- Holds down the side of a floor track that is pulled upwards when a shuttle reaches out with its load.
- Carries one upright M16 levelling stud, which is the datum.
- Load: about 10 kN straight up on the stud, at every reach.
- Concrete floor, which takes M16 anchors.
- A channel-shaped cross member passes over it, centred on the stud and open downwards, with 95 mm between its flanges. Its lowest edges may come down to 30 mm above the floor, and the underside of its web to 74 mm. It ends 28 mm outside the stud. It is laid after the anchors are set.
- 66 a year.

With a single anchor beside the stud, the pull would tip the plate and lever on that anchor. I put one on either side, 40 mm from the stud, so each takes 5 kN straight.

The plate is then a short beam with the stud in its middle: 10 kN x 80 / 4 = 200 N m. Across the stud's hole 80 - 16.4 = 63.6 mm of width is left, and at 15.9 mm thick that gives 75 MPa. The thickness keeps the plate stiff, so the track doesn't rise and settle with every reach.

The inner anchor ends up under the cross member, which is acceptable because it is tightened first. With washer and nut it stands about 40 mm above the floor, between the flanges and clear of the web.

The plate is S355, laser-cut, 80 x 143 mm, with 17.5 mm anchor holes. The stud stands in a 16.4 mm hole, which centres it for welding.

CAD program (CadQuery, mm):

```python
"""Anchor plate."""

import cadquery as cq

PLATE_16 = 15.88
FOOT_W = 80
FOOT_OUT = 83
STUD_SEAT = 16.4
FAR_ANCHOR_AT = 40
FAR_FOOT_IN = 60
CLEARANCE = {5: 5.5, 6: 6.6, 8: 9, 10: 11, 12: 13.5, 14: 15.5, 16: 17.5}  # ISO 273


def make_anchor_plate():
    return (
        cq.Workplane("XY")
        .center(0, (FOOT_OUT - FAR_FOOT_IN) / 2)
        .rect(FOOT_W, FAR_FOOT_IN + FOOT_OUT)
        .extrude(PLATE_16)
        .edges("|Z")
        .fillet(3)
        .cut(cq.Workplane("XY").circle(STUD_SEAT / 2).extrude(PLATE_16))
        .cut(
            cq.Workplane("XY")
            .pushPoints([(0, -FAR_ANCHOR_AT), (0, FAR_ANCHOR_AT)])
            .circle(CLEARANCE[16] / 2)
            .extrude(PLATE_16)
        )
    )


result = make_anchor_plate()
```
